We need 100,000 outboard gearbox halves a year for a classroom robot car. Measure in mm from the wheel axle and the joint plane. A 5.4 shaft leaves through this half, pressed sideways with up to 90 N; its thrust collar ends at height 8.15. The half must hold, without help, an 18 long, 2 mm steel pin 11.25 ahead, on which a gear ends at 7.7. The wheel's hub begins at 13.4 and its rim at 17.1. A flat steel bracket covers the outer face, height 9.5, from 15.3 to 25.9 ahead; under it two 2 x 14 tapping screws, heads 3.8 x 1.7, go in 22 ahead and 4.9 off centre, and two M2.5 screws cross 20.6 ahead and 8.75 off. The motor, 20.1 round with 15.1 flats, starts 24.5 ahead, held by a strap. The mating half has a push-fit bore for the pin's far end, and 1.6 pegs, 8.3 behind (8.3 off) and 7.1 ahead (9.4 off). The car's circuit board lies flat against the side of the box, 11.3 off centre: on one side in the left drive, on the other in the right.

The shaft's side load and the pin's grip both need more depth than a 1.2 mm wall gives, so this ABS moulding thickens locally. A collar outside brings the shaft's 5.5 mm bore to 2 mm long. Less its lead-in, 90 N makes about 10 MPa there.

The pin is pressed into a 1.98 mm blind socket 2.35 mm deep. A round pip, 4 mm across and 1.8 mm high, makes room for it on the outside and still clears the wheel's rim by 5.8 mm.

The bracket lies over the tapping screws, so their heads sit in recesses at height 7.6 and end just under the face.

Peg holes are 1.9 mm at the joint: the pin locates the halves, and the pegs only keep them from turning. Half the motor's seat, with 0.1 mm of room, and a strap hook complete the neck. The shape pulls straight from a two-part mould, because a window under the hook lets the core form its underside.

CAD program (CadQuery, mm):

```python
"""Gearbox cover."""

import math
import cadquery as cq

AHEAD = (False, True)
RIGHT, LEFT = -1, 1
SIDES = (RIGHT, LEFT)
DRAFT = 1
SLOPE = math.tan(math.radians(DRAFT))
FIT_DRAFT = 0.6  # in holes and on shafts
FIT_SLOPE = math.tan(math.radians(FIT_DRAFT))
LEAD_IN = 0.3
BOX_REAR, BOX_FRONT = -11.2, 25.6
BOX_H, BOX_HALF, BOX_R = 22.6, 9.5, 4.5
BOX_WALL = 1.2
CEILING = BOX_HALF - BOX_WALL
NECK_END, NECK_R, NECK_FLAT = 36.2, 11.2, 8.7
LUG_L, LUG_W, LUG_T, LUG_HOLE = 5, 5, 1.3, 2.6
MOUNT_X, MOUNT_PITCH = 20.6, 17.5
MOUNT_HOLE, MOUNT_BOSS = 2.7, 5.2
LAND_W, LAND_PITCH = 1.5, 7  # square lands on the drafted box, which bear on the board
CASE_SCREW_X, CASE_SCREW_Y, CASE_SCREW_SEAT = 22, 4.9, 7.6
CASE_SCREW_BOSS = 4.3
PEG_PLACES = ((-8.3, 8.3), (7.1, 9.4))
PEG_D = 1.6
PEG_BOSS = 3.8
PEG_PLAY = 0.3  # the gear pin sets the halves to each other, and the pegs only keep them from turning about it
HOOK_TIP, HOOK_POST, HOOK_BACK, HOOK_WINDOW = 29.5, 31, 32.3, 28.4
HOOK_W, HOOK_UNDER, HOOK_TOP = 5, 10, 11
PIP_D, PIP_H, COLLAR_H = 4, 1.8, 0.8
MODULE = 0.5
FAST_PINION = 9
FAST_WHEEL = 36
PIN_X = MODULE * (FAST_PINION + FAST_WHEEL) / 2
PIN_D = 2
PIN_FOOT = 10.2
PIN_TIGHT = 0.02
RUN_PLAY = 0.1
END_PLAY = 0.1
THIRD_Z = (3.2, 4.7, 7.7)
SHAFT_D = 5.4
TAPPING_CLEAR = 2.3
TAPPING_HEAD = 3.8
MOTOR_X, MOTOR_L, MOTOR_D, MOTOR_FLATS, MOTOR_PLAY = 24.5, 25, 20.1, 15.1, 0.1
MOTOR_NOSE_D = 6.15
MOTOR_NOSE_L = 1.6


def both(x, y):
    return [(x, side * y) for side in SIDES]


def drafted(d, h, places):
    """Round bosses that are d across at their free end and widen toward +z."""
    boss = cq.Solid.makeCone(d / 2, d / 2 + h * SLOPE, h)
    return cq.Workplane().pushPoints(places).eachpoint(lambda loc: boss.moved(loc))


def tapered(d, h, places):
    """Pins or cored holes that are d across at z = 0 and narrow toward z = h."""
    pin = cq.Solid.makeCone(d / 2, d / 2 - h * FIT_SLOPE, h)
    return cq.Workplane().pushPoints(places).eachpoint(lambda loc: pin.moved(loc))


def box_outline(inset, front):
    return (
        cq.Sketch()
        .push([((BOX_REAR + inset + front) / 2, 0)])
        .rect(front - BOX_REAR - inset, BOX_H - 2 * inset)
        .reset()
        .vertices("<X")
        .fillet(BOX_R - inset)
    )


def peg_places():
    return [place for x, y in PEG_PLACES for place in both(x, y)]


def gear_room(peg_boss):
    """The hollow of one half, round its bosses."""
    room = cq.Workplane().placeSketch(box_outline(BOX_WALL, MOTOR_X - BOX_WALL)).extrude(CEILING, taper=DRAFT)
    for d, places in ((MOUNT_BOSS, both(MOUNT_X, MOUNT_PITCH / 2)), (CASE_SCREW_BOSS, both(CASE_SCREW_X, CASE_SCREW_Y)), (peg_boss, peg_places())):
        room = room.cut(drafted(d, BOX_HALF, places))
    corners = (
        cq.Workplane()
        .pushPoints(both(MOUNT_X, (CASE_SCREW_Y + BOX_H / 2) / 2))
        .rect(MOTOR_X - MOUNT_X, BOX_H / 2 - CASE_SCREW_Y, centered=AHEAD)
        .extrude(BOX_HALF, taper=-DRAFT)
    )
    return room.cut(corners)


def motor_seat():
    """The room of an FA-130 motor, with a lead-in at the neck's mouth; its front bears on the drafted wall at its two flats."""
    mouth = cq.Solid.makeLoft(
        [
            motor_section(-MOTOR_PLAY, NECK_END - LEAD_IN).val(),
            motor_section(-MOTOR_PLAY - LEAD_IN, NECK_END).val(),
        ],
        True,
    )
    behind_wall = (
        cq.Workplane(cq.Plane((MOTOR_X, 0, MOTOR_FLATS / 2), (0, 1, 0), (1, 0, -FIT_SLOPE)))
        .rect(3 * MOTOR_D, 3 * MOTOR_D)
        .extrude(MOTOR_L)
    )
    return (
        motor_section(-MOTOR_PLAY, MOTOR_X - 1)
        .extrude(MOTOR_L)
        .union(cq.Workplane(obj=mouth))
        .intersect(behind_wall)
    )


def lead_in(d):
    """The chamfer at the mouth of a bore that opens toward +z at z = 0."""
    depth = LEAD_IN + 0.1
    return cq.Workplane(obj=cq.Solid.makeCone(d / 2 - 0.1, d / 2 + LEAD_IN, depth, pnt=cq.Vector(0, 0, -depth)))


def hook_window():
    """The room under the strap hook, open through the neck."""
    return (
        cq.Workplane("XY", origin=(HOOK_WINDOW, 0, MOTOR_FLATS / 2))
        .rect(HOOK_POST + 0.2 - HOOK_WINDOW, HOOK_W + 0.5, centered=AHEAD)
        .extrude(HOOK_UNDER - MOTOR_FLATS / 2, taper=4)
    )


def gearbox_half(peg_boss):
    """What case and cover share: box, neck, lug, strap hook, motor seat and mounting holes."""
    neck = (
        cq.Workplane("XY", origin=(BOX_FRONT - 1, 0, 0))
        .rect(NECK_END - BOX_FRONT + 1, BOX_H + 2, centered=AHEAD)
        .extrude(NECK_FLAT, taper=DRAFT)
        .intersect(cq.Workplane("YZ").circle(NECK_R).extrude(NECK_END + 1))
    )
    lands = (
        cq.Workplane()
        .pushPoints([place for dx in (-LAND_PITCH / 2, LAND_PITCH / 2) for place in both(MOUNT_X + dx, (BOX_H - BOX_WALL / 2) / 2)])
        .rect(LAND_W, BOX_WALL / 2)
        .extrude(BOX_HALF - 0.5)
    )
    lug = (
        cq.Workplane("XY", origin=(BOX_REAR, 0, 0))
        .placeSketch(
            cq.Sketch()
            .rect(2 * LUG_L, LUG_W)
            .vertices()
            .fillet(1)
            .reset()
            .push([(-LUG_L / 2, 0)])
            .circle(LUG_HOLE / 2, mode="s")
        )
        .extrude(LUG_T)
    )
    nose = cq.Workplane("YZ", origin=(MOTOR_X, 0, 0)).circle(MOTOR_NOSE_D / 2 + MOTOR_PLAY / 2).extrude(-(MOTOR_NOSE_L + 0.2))
    nose_mouth = lead_in(MOTOR_NOSE_D + MOTOR_PLAY).rotate((0, 0, 0), (0, 1, 0), 90).translate((MOTOR_X, 0, 0))
    hook = (
        cq.Workplane("XZ")
        .polyline([(HOOK_POST, NECK_FLAT), (HOOK_BACK, NECK_FLAT), (HOOK_BACK, HOOK_TOP - 0.5), (HOOK_BACK - 0.5, HOOK_TOP), (HOOK_TIP + 0.3, HOOK_TOP),
                   (HOOK_TIP, HOOK_TOP - 0.3), (HOOK_TIP, HOOK_UNDER), (HOOK_POST, HOOK_UNDER)])
        .close()
        .extrude(HOOK_W / 2, both=True)
    )
    return (
        cq.Workplane()
        .placeSketch(box_outline(0, BOX_FRONT))
        .extrude(BOX_HALF, taper=DRAFT)
        .faces(">Z")
        .edges()
        .fillet(0.5)
        .union(neck)
        .union(lands)
        .union(lug)
        .cut(gear_room(peg_boss))
        .cut(motor_seat())
        .cut(nose)
        .cut(nose_mouth)
        .union(hook)
        .cut(hook_window())
        .cut(tapered(MOUNT_HOLE + 2 * BOX_HALF * FIT_SLOPE, BOX_HALF, both(MOUNT_X, MOUNT_PITCH / 2)))
    )


def motor_section(inset, x):
    """A circle with two flats that face +z and -z."""
    r = MOTOR_D / 2 - inset
    flat = MOTOR_FLATS / 2 - inset
    w = math.sqrt(r**2 - flat**2)
    return (
        cq.Workplane("YZ", origin=(x, 0, 0))
        .moveTo(-w, -flat)
        .lineTo(w, -flat)
        .threePointArc((r, 0), (w, flat))
        .lineTo(-w, flat)
        .threePointArc((-r, 0), (-w, -flat))
        .close()
    )


pin_seat = THIRD_Z[2] + 1.5 * END_PLAY
pip = cq.Workplane("XY", origin=(PIN_X, 0, BOX_HALF)).circle(PIP_D / 2).extrude(PIP_H).faces(">Z").edges().fillet(0.4)
pin_plane = cq.Plane((PIN_X, 0, pin_seat))
shaft_plane = cq.Plane((0, 0, BOX_HALF))
screw_places = both(CASE_SCREW_X, CASE_SCREW_Y)

cover = (
    gearbox_half(PEG_BOSS)
    .union(pip)
    .union(cq.Workplane(pin_plane).circle(PIN_D / 2 + 1.5).extrude(CEILING - pin_seat))
    .cut(cq.Workplane(pin_plane).circle((PIN_D - PIN_TIGHT) / 2).extrude(PIN_FOOT - pin_seat))
    .cut(lead_in(PIN_D - PIN_TIGHT).rotate((0, 0, 0), (1, 0, 0), 180).translate((PIN_X, 0, pin_seat)))
    .union(cq.Workplane(shaft_plane).circle(SHAFT_D / 2 + 1.2).extrude(COLLAR_H))
    .cut(cq.Workplane(shaft_plane).circle((SHAFT_D + RUN_PLAY) / 2).extrude(2, both=True))
    .cut(lead_in(SHAFT_D + RUN_PLAY).rotate((0, 0, 0), (1, 0, 0), 180).translate((0, 0, CEILING)))
    .union(
        cq.Workplane("XY", origin=(-0.4, 0, CASE_SCREW_SEAT - BOX_WALL))
        .pushPoints(screw_places)
        .circle(TAPPING_HEAD / 2 + 0.7)
        .extrude(CEILING + BOX_WALL - CASE_SCREW_SEAT)
    )
    .cut(
        cq.Workplane("XY", origin=(0, 0, CASE_SCREW_SEAT))
        .pushPoints(screw_places)
        .circle(TAPPING_HEAD / 2 + 0.15)
        .extrude(BOX_HALF)
    )
    .cut(tapered(TAPPING_CLEAR + 0.1, CASE_SCREW_SEAT, screw_places))
    .cut(tapered(PEG_D + PEG_PLAY, CEILING, peg_places()))
)

result = cover
```
